Needed: a holder for the servo that sets the tail rotor's pitch on a small helicopter, fixed to the side of the tail gearbox. Ten a year.

Datum: where the tail shaft's axis meets the gearbox lid's flat face; x outward from the lid, y forward, z up.
- Lid: two M3 screws at y = -14 and 21, z = 10.5, may hold the part. Two more at z = -10.5 have heads 5.5 mm across, which must stay clear.
- Servo: shaft down, at x = 17, y = 9. Its case needs a window 40.9 along y by 20.5, centred on x = 17, y = 19.1. Its rubber-mounted ears stand on a surface at z = -3.6, with M2.5 screws on 50 x 10 round the same centre.
- The servo pulls or pushes with up to 62 N along x, at z = -20.
- Vibration, weather. Mass at the tail counts.

An upright face and a level one, square to each other: a bent angle does it in one piece. I laser-cut 2 mm 5052-H32, which bends without cracking at an inside radius of 2 mm. The servo's window ends only 2.75 mm from the bend, too near to keep its shape in the press brake, so it is left out of the laser's cut and milled after bending, from below, with a 2 mm cutter for its 1 mm corners.

The shelf is 68 mm long and 32 wide, just enough to frame the servo's window. Clinch nuts in its four 4.2 mm holes spare a second hand under the shelf. The flange stands up from the shelf and reaches the lid's upper screws. Its lower edge lies at z = -5.6, so it passes 2 mm above the heads of the lower ones.

The servo's force acts 15.6 mm below the middle of the shelf's thickness, a moment of 0.97 N m. The weakest place is through the inner nuts' holes, where the strips beside the window keep 18.7 mm together: 78 MPa, still well below the sheet's yield. Tumbling takes off the burrs before anodising.

The part in CadQuery (millimetres):

```python
"""Tail servo bracket. x and y are as in the brief; z = 0 is the shelf's underside, 5.6 below the brief's datum."""

import cadquery as cq

CLEAR = {2: 2.4, 2.5: 2.9, 3: 3.4, 4: 4.5, 5: 5.5, 6: 6.6}
CLINCH_HOLE = 4.2
BOOM_X = 18
BOOM_Z = 260
PLATE_T = 2
SERVO_L, SERVO_W, SERVO_MID, SERVO_EAR, HORN_R, HORN_TOP = 40.4, 20, -10.1, 2.5, 16, 16.6
SERVO_SCREWS = [(SERVO_MID + x, y) for x in (-25, 25) for y in (-5, 5)]
GROMMET_LIP = 1
EYELET_FLANGE = 0.5
SERVO_SEAT = EYELET_FLANGE + GROMMET_LIP + SERVO_EAR  # from the plate to the ears' outer face
LINK_SEAT = 4
GEARBOX_HALF = 14
GEARBOX_LID_T = 6
GEARBOX_BOLTS = [(y, z) for y in (-14, 21) for z in (-10.5, 10.5)]
TAIL_SERVO_X = 55
FORK_BALL = -7
FORK_PRONGS = (12.2, 16.2)

TAIL_ROD_Z = BOOM_Z - FORK_PRONGS[1] - LINK_SEAT
TAIL_SERVO_Z = TAIL_ROD_Z + LINK_SEAT + HORN_TOP
SERVO_BRACKET_X = BOOM_X + GEARBOX_HALF + GEARBOX_LID_T
SERVO_BRACKET_Z = TAIL_SERVO_Z - SERVO_SEAT - PLATE_T
SHELF, FLANGE, LOW, HIGH = 32, 20.5, -19, 49  # shelf, flange, from, to
BRACKET_HOLES = [(y, BOOM_Z + z - SERVO_BRACKET_Z) for y, z in GEARBOX_BOLTS if z > 0]
BRACKET_BAY = cq.Plane(
    origin=(TAIL_SERVO_X - SERVO_BRACKET_X, FORK_BALL + HORN_R, 0),
    xDir=(0, -1, 0),
    normal=(0, 0, 1),
)

# 2 mm sheet bent square along y: the shelf on z = 0 toward +x, the flange on x = 0.
MID_Y = (LOW + HIGH) / 2
bracket = (
    cq.Workplane("XZ", origin=(0, LOW, 0))
    .polyline([(0, 0), (SHELF, 0), (SHELF, PLATE_T), (PLATE_T, PLATE_T), (PLATE_T, FLANGE), (0, FLANGE)])
    .close()
    .extrude(LOW - HIGH)
    .edges(cq.selectors.NearestToPointSelector((PLATE_T, MID_Y, PLATE_T)))
    .fillet(PLATE_T)
    .edges(cq.selectors.NearestToPointSelector((0, MID_Y, 0)))
    .fillet(2 * PLATE_T)
)

# The window and the four screw holes of a standard servo.
window = (
    cq.Workplane(BRACKET_BAY)
    .center(SERVO_MID, 0)
    .rect(SERVO_L + 0.5, SERVO_W + 0.5)
    .extrude(PLATE_T)
    .edges("|Z")
    .fillet(1)
)
screws = cq.Workplane(BRACKET_BAY).pushPoints(SERVO_SCREWS).circle(CLINCH_HOLE / 2).extrude(PLATE_T)
bolts = cq.Workplane("YZ").pushPoints(BRACKET_HOLES).circle(CLEAR[3] / 2).extrude(PLATE_T)

result = bracket.cut(window).cut(screws).cut(bolts)
```
